- One of the two supports, one on each side, that carry a wheel under the end beam of a rail car.
- Datum: the wheel's axle.
- Above: the beam's underside, 160 mm up and 120 wide, with 15 mm corner radii. The beam ends 140 mm beyond the axle.
- Wheel 250 mm in diameter and 70 wide; the supports' inner faces stand 76 mm apart.
- On the outer face: a flange bearing with four M14 bolts on a 102 mm square. A 50 mm spacer on the axle passes through the support.
- Below: the rail top at 125 mm. On one rail a guide plate is welded on with its top face at 97 mm.
- Loads on each support: 9.2 kN upward when the car pitches onto one axle, and 15 kN along the rail from a buffer, 175 mm below the beam.
- 160 a year.

The buffer load decides how long the plate must be along the rail. With 280 mm, centred on the axle and ending flush with the beam, the root sees 15,000 × 175 / (15 × 280² / 6) = 13 MPa. That leaves plenty for knocks and for the weld.

The plate is 15 mm S355, laser-cut. The thickness also gives the M14 bolts 15 mm of thread, so no nuts are needed in the 3 mm between plate and tyre. Two plates and their 76 mm gap measure 106 mm, which fits under the 120 mm beam; the outer seams fill the 2 mm gaps that its rounded corners leave.

The height is 257 mm, from the beam down to the guide plate's level, 28 mm above the rail. The middle hole is 60 mm and clears the turning spacer by 5 mm all round. The outline is a plain rectangle, so one part serves both sides of every wheel.

The model, in CadQuery:

```python
"""Wheel cheek."""

import cadquery as cq

RAIL_T = 10
RAIL_WEB = 70
FOOT_T = 10
RAIL_TOP = FOOT_T + 2 * RAIL_T + RAIL_WEB
END_SIDE = 120
END_Z = 445
END_BOTTOM = END_Z - END_SIDE / 2
WHEEL_D = 250
AXLE_Z = RAIL_TOP + WHEEL_D / 2
CHEEK_L = 280
CHEEK_T = 15
CHEEK_BOTTOM = 128
CHEEK_HOLE = 60
UNIT_BOLTS = 102

result = (
    cq.Workplane("XY")
    .box(CHEEK_L, END_BOTTOM - CHEEK_BOTTOM, CHEEK_T, centered=(True, False, False))
    .translate((0, CHEEK_BOTTOM - AXLE_Z, 0))
    .faces(">Z")
    .workplane(origin=(0, 0, CHEEK_T))
    .hole(CHEEK_HOLE)
    .rarray(UNIT_BOLTS, UNIT_BOLTS, 2, 2)
    .hole(14)
)
```
